A gripper finger swings on a steel bush between two side plates. It has to stay midway between them, and something must fill the space on each side of it.

- The bush is 8 mm in diameter and does not turn.
- The plates are aluminium, 32 mm apart, inside to inside. The finger is acetal, 12 mm thick.
- The finger swings through about 80 degrees, unlubricated, in fresh water with some grit. It must not bind.
- Another plate of the gripper has its edge 9 mm from the bush's axis, beside the finger.
- The finger may push sideways with 20 N.
- Two are used in each gripper, and one gripper is built a year.

Each side has (32 - 12) / 2 = 10 mm to fill. I make the collar 9.8 mm long: 0.2 mm of play a side keeps the finger near the middle and lets it swing with a little grit about.

The bore is 8.2 mm, loose on the 8 mm bush. The outside is 12 mm, so 3 mm stays free to the plate whose edge is 9 mm from the axis. The end face is about 49 mm² inside its chamfer, and 20 N on it is 0.4 MPa, so wear should be slow.

Acetal slides on metal without grease and takes up little water, so the length holds. On the finger, which is acetal too, it grips and wears more; but the collar is loose on the bush, so it can turn with the finger and slide on the aluminium plate instead. The shape is a plain tube, which a lathe turns from bar in one chucking. Both outer edges have a 0.3 mm chamfer, so that no burr scrapes the finger.

The model, in CadQuery:

```python
"""Pivot collar."""

import cadquery as cq

CHEEK_GAP = 32
FINGER_T = 12
PIN_D = 8


def bush(outer, inner, length):
    return (
        cq.Workplane("XY")
        .circle(outer / 2)
        .extrude(length)
        .faces("<Z or >Z")
        .edges()
        .chamfer(0.3)
        .cut(cq.Workplane("XY").circle(inner / 2).extrude(length))
    )


PIVOT_COLLAR = (12, PIN_D + 0.2, (CHEEK_GAP - FINGER_T) / 2 - 0.2)

result = bush(*PIVOT_COLLAR)
```
